A footplate turns by hand on a steel arm and is then clamped by an M8 stud from below, and the hub is the pivot and the stud's nut. With z = 0 at the top of the 4 mm plate, which has a 14.3 mm centre hole and four M3 countersunk screws at 14 mm radius, 90 degrees apart and 45 degrees off the line from heel to toe, the clamped stack lies from z = -10 to -22: a rubber ring 42 x 32 x 1 mm glued to the hub, a 2.5 mm leaf, a 6 mm PTFE disc and a second 2.5 mm leaf, all but the ring with 14.3 mm eyes. It must pass 10 N m and about 900 N of clamp pull, and hold a 5 mm stop pin 13 mm from the axis, on the toe side, that runs in a slot of the first leaf; the yearly number is 300.

Everything lies about one axis, so the hub is turned in one piece: a 14 mm spigot for the plate, a 42 mm flange and a 14 mm sleeve for the leaves.

The sleeve ends at z = -21.3, 0.7 mm short of the stack. Were it longer than the stack, the stud's washer would land on the hub and the stack would stay loose. The M8 thread runs right through, so the stud engages inside the sleeve. Only 3 mm of wall is left round it, which is why I take 7075-T6 and not a softer aluminium.

The flange fills the 6 mm between plate and ring, which is enough for the M3 threads and the pressed pin. Screws and pin all stay within 15.5 mm of the axis, inside the rubber ring's bore, so they do not disturb the friction face. At 10 N m each screw carries about 180 N. Anodising protects the hub from wet cleaning.

The part in build123d (millimetres):

```python
"""Pivot hub."""

from collections import namedtuple
from math import cos, radians, sin
from build123d import *

Bore = namedtuple("Bore", "kind at along d depth sink", defaults=(0,))
PITCH = {3: 0.5, 4: 0.7, 5: 0.8, 6: 1, 8: 1.25}  # ISO 261 coarse
DRILL_POINT = 0.3  # length of a 118 degree point, over the diameter
UP = (0, 0, 1)


def polar(radius, angle):
    return radius * cos(radians(angle)), radius * sin(radians(angle))


LEAF_W = 42
LEAF_T = 2.5
SLIP_T = 6
FRICTION_T = 1
HUB_T = 6
HUB_SLEEVE_D = 14
HUB_PIN_R = 13
HUB_PIN_D = 5
HUB_SCREW_R = 14
FOOTPLATE_T = 4
HUB_Z = (-FOOTPLATE_T - HUB_T, -FOOTPLATE_T)
LEAVES_Z = HUB_Z[0] - FRICTION_T - 2 * LEAF_T - SLIP_T
HUB_BLANK = [(HUB_SLEEVE_D, LEAVES_Z + 0.7), (LEAF_W, HUB_Z[0]), (HUB_SLEEVE_D, HUB_Z[1]), (0, -0.2)]
HUB_SCREWS = [polar(HUB_SCREW_R, 45 + 90 * k) for k in range(4)]
HUB_THREAD = Bore("tap thru", (0, 0, HUB_BLANK[0][1]), UP, 8, HUB_BLANK[-1][1] - HUB_BLANK[0][1], 9)
HUB_HOLES = [*[Bore("tap thru", (*p, HUB_Z[0]), UP, 3, HUB_T) for p in HUB_SCREWS], Bore("ream thru", (HUB_PIN_R, 0, HUB_Z[0]), UP, HUB_PIN_D - 0.02, HUB_T, 5.6)]


def sketch_of(points, radii=0):
    """A polygon; radii rounds all its corners, or is a list with one radius a corner."""
    with BuildSketch() as sketch:
        Polygon(*points, align=None)
        for point, radius in zip(points, radii if isinstance(radii, list) else [radii] * len(points)):
            if radius:
                fillet(sketch.vertices().sort_by_distance((*point, 0))[0], radius)
    return sketch.sketch


def revolved(outline):
    """A solid round z from points (r, z)."""
    with BuildPart() as part:
        revolve(Plane.XZ * sketch_of(outline), Axis.Z)
    return part.part


def turned_outline(steps, bore=0, edge=0.3, face=0):
    """Points (r, z) of a stepped round piece, from its lower end up, with its outside edges broken. A shoulder narrower than face becomes a lead-in."""
    points, before = [(bore / 2, steps[0][1])], 0
    for (d, z0), (after, z1) in zip(steps, steps[1:]):
        points += [(d / 2 - edge, z0)] * (d > before + 2 * (edge + face)) + [(d / 2, z0 + edge)] if d > before and z1 - z0 > 1 else [(d / 2, z0)]
        points += [(d / 2, z1 - edge), (d / 2 - edge, z1)] if d > after and z1 - z0 > 1 else [(d / 2, z1)]
        before = d
    return [*points, (bore / 2, steps[-1][1])]


def core_of(bore):
    """Diameter and depth of the drilling under a tapped or reamed hole."""
    if bore.kind.startswith("tap"):
        return round(bore.d - PITCH[bore.d], 1), bore.depth + 3 * PITCH[bore.d]
    return round(bore.d) - 0.2, bore.depth + 1


def bore_shape(bore):
    r, edge = bore.d / 2, bore.sink / 2
    points = [(0, -1), *([(edge, -1), (edge, 0), (r, edge - r)] if edge else [(r, -1)]), (r, bore.depth)]
    if bore.kind in ("tap", "ream"):
        d, depth = core_of(bore)
        return revolved([*points, (d / 2, bore.depth), (d / 2, depth), (0, depth + DRILL_POINT * d)])
    return revolved([*points, (0, bore.depth + (DRILL_POINT * bore.d if bore.kind == "drill" else 0))])


def drill(bores):
    add([Plane(bore.at, z_dir=bore.along) * bore_shape(bore) for bore in bores], mode=Mode.SUBTRACT)


with BuildPart() as part:
    add(revolved(turned_outline(HUB_BLANK)))
    drill([HUB_THREAD, *HUB_HOLES])

result = part.part
```
